- What it does: gives a soft foam gasket one unbroken face to seal on, under a cable hood on an outdoor pivot pedestal.
- Behind it: a flat but divided face. The pedestal is split by a 0.5 mm seam at the pivot axis (the datum), where a 27 mm bore also opens, and further joints lie 40 and 45 mm below it. Between the seam and the lowest joint the upright edges are rounded to 4 mm, which leaves a flat 82 mm wide; the beam under that joint has 3 mm corners.
- In front: the gasket, 2 mm thick, squeezed to 1.4 mm by the hood. The hood's foot is 90 mm wide, with a round top of 45 mm radius centred 4 mm below the axis and a flat bottom 83 mm below it, corners 5 mm.
- Through it: a 17.9 mm plastic conduit on the axis, and four M4 screws at (±13, -36) and (±26, +8) mm.
- Load: gasket pressure only. Rain and splash; one per dock, 1,200 a year.

Foam laid straight over the seams would leave a leak path along each of them. A single sheet bridges all three, so the gasket sees one plane.

The gasket presses the sheet against the faces behind it. It has to span narrow joints and the edge of the 27 mm bore, and to carry the gasket's edge up to 4 mm past the flat where the pedestal is rounded, and 1.5 mm of 5052 does that. The outline repeats the hood's foot, 90 x 124 mm, so the gasket is backed right to its edge. The centre hole is 19 mm, about 0.5 mm clear all round the conduit, so the plate never loads it; sealing on the tube is left to the gasket. Four 4.5 mm holes pass the hood's own screws, and no further fastening is needed.

It is a flat laser-cut blank, tumbled so that its edges don't cut the foam, then anodised against the weather.

The part in FreeCAD (millimetres):

```python
"""Hood plate."""

import math

import FreeCAD as App
import Part
from FreeCAD import Vector

PED_W = 90
PED_CROWN = 41
HOOD_DROP = 83
HOOD_R = 5
BASE_SCREW = (13, -36)
CROWN_SCREW = (26, 8)
HOOD_PLATE_T = 1.5
STUB_BORE = 18
CLEAR = {3: 3.4, 4: 4.5, 5: 5.5, 6: 6.6, 8: 9}


def both_sides(half):
    """An outline that is symmetric about Y, from its right half."""
    return [*half, *[(-x, y) for x, y in reversed(half)]]


def hood_outline(inset, z):
    half, radius = PED_W / 2 - inset, HOOD_R - inset
    spring = PED_CROWN - PED_W / 2
    bottom = inset - HOOD_DROP
    bulge = radius * (1 - math.sqrt(0.5))

    crown_right = Vector(half, spring, z)
    crown_left = Vector(-half, spring, z)
    left_top = Vector(-half, bottom + radius, z)
    left_mid = Vector(-half + bulge, bottom + bulge, z)
    left_end = Vector(-half + radius, bottom, z)
    right_end = Vector(half - radius, bottom, z)
    right_mid = Vector(half - bulge, bottom + bulge, z)
    right_top = Vector(half, bottom + radius, z)

    edges = [
        Part.Arc(crown_right, Vector(0, spring + half, z), crown_left).toShape(),
        Part.LineSegment(crown_left, left_top).toShape(),
        Part.Arc(left_top, left_mid, left_end).toShape(),
        Part.LineSegment(left_end, right_end).toShape(),
        Part.Arc(right_end, right_mid, right_top).toShape(),
        Part.LineSegment(right_top, crown_right).toShape(),
    ]
    return Part.Face(Part.Wire(edges))


HOOD_SCREWS = both_sides([BASE_SCREW, CROWN_SCREW])
hole = STUB_BORE + 1
thickness = HOOD_PLATE_T

sheet = hood_outline(0, 0).extrude(Vector(0, 0, thickness))
holes = [Part.makeCylinder(hole / 2, thickness + 2, Vector(0, 0, -1))]
for x, y in HOOD_SCREWS:
    holes.append(Part.makeCylinder(CLEAR[4] / 2, thickness + 2, Vector(x, y, -1)))

result = sheet.cut(Part.makeCompound(holes))
Part.show(result)
```
